A desk robot's face is a flat plate with a round screen in it. We need 1,500 plates a year. Measure from the centre of the visible face, y up and z rearward.

- It lies flush in a recess of 68.8x63.8 mm, corner radius 8.4, in a body of 6063 aluminium, blasted and anodised black. The two must look alike, with a fine, even seam.
- The lens is 43 mm across and 1 mm thick, flush, on 0.2 mm tape.
- Bonded behind the lens is a panel 37.6 across and 0.9 thick. A chin 10.4 wide, with corners of radius 1.3, reaches 19.7 below centre.
- A chassis lies at z 2.2, with 0.2 mm tape between.
- Two chassis pins, 1.7 across, stand at (±27, 13) and reach 0.9 mm past that tape.
- A finger may press the lens with 50 N, even at its edge.

To match the body after anodising, the plate is 6063-T6 too, finished in the same batch. It is milled from flat bar, back first. Lens seat and panel opening are then cut in one set-up, so the screen sits central.

At 68.6 x 63.6 mm it leaves a 0.1 mm seam. Its thickness is 2 mm, which the chassis fixes. The lens seat is 43.3 mm across and 1.2 deep, for glass plus tape. The opening follows the panel and its chin with 0.4 mm to spare.

That leaves a ledge 0.8 mm thick and up to 2.5 mm wide under the lens. If 50 N lands on 10 mm of it, at the full 2.5 mm, bending gives 6 x 5 x 2.5 / 0.8² = 117 MPa, below the alloy's yield of about 170.

The pin holes are 2 mm across and blind. At 1.2 mm deep they clear the pins by 0.3 mm. The point of the countersink runs 0.1 mm deeper and leaves 0.7 mm of metal in front, so nothing shows.

CAD program (build123d, mm):

```python
"""Front plate."""

from build123d import *

WIDTH = 70
HEIGHT = 65
CORNER = 9
RIM = 0.6
SEAM = 0.1
LEAD, BREAK = 0.3, 0.1  # lead-in chamfers, broken edges
LENS_D = 43
LENS_SEAM = 0.15
PLATE_T, TAPE_T, LENS_T = 2, 0.2, 1
PANEL_D = 37.6
PANEL_PLAY = 0.4
CHIN_W, CHIN_Y, CHIN_R = 10.4, -19.7, 1.3  # ledge for the panel's driver chip
DOWEL_D = 2
DOWEL_HOLE_DEPTH = 1.2
DOWELS = [(-27, 13), (27, 13)]
SEAT_D, SEAT_DEPTH = LENS_D + 2 * LENS_SEAM, LENS_T + TAPE_T


def outline(inset):
    """Width, height and corner radius of the body's outline, so far inside it."""
    return WIDTH - 2 * inset, HEIGHT - 2 * inset, CORNER - inset


def panel_shape(play=0):
    """The round panel with its chin, grown by play."""
    with BuildSketch() as shape:
        Circle(PANEL_D / 2 + play)
        with Locations((0, CHIN_Y / 2)):
            RectangleRounded(CHIN_W + 2 * play, -CHIN_Y + 2 * play, CHIN_R + play)
    return shape.sketch


opening = panel_shape(PANEL_PLAY)
with BuildPart() as plate:
    with BuildSketch():
        RectangleRounded(*outline(RIM + SEAM))
    extrude(amount=PLATE_T)
    chamfer(plate.edges().group_by(Axis.Z)[-1], LEAD)
    with BuildSketch():  # lens seat
        Circle(SEAT_D / 2)
    extrude(amount=SEAT_DEPTH, mode=Mode.SUBTRACT)
    chamfer(plate.edges().group_by(Axis.Z)[0], BREAK)
    extrude(opening, amount=PLATE_T, dir=(0, 0, 1), mode=Mode.SUBTRACT)  # opening for the panel
    with Locations(*[(x, y, PLATE_T) for x, y in DOWELS]):
        CounterSinkHole(DOWEL_D / 2, DOWEL_D / 2 + LEAD, DOWEL_HOLE_DEPTH, 90)

result = plate.part
```
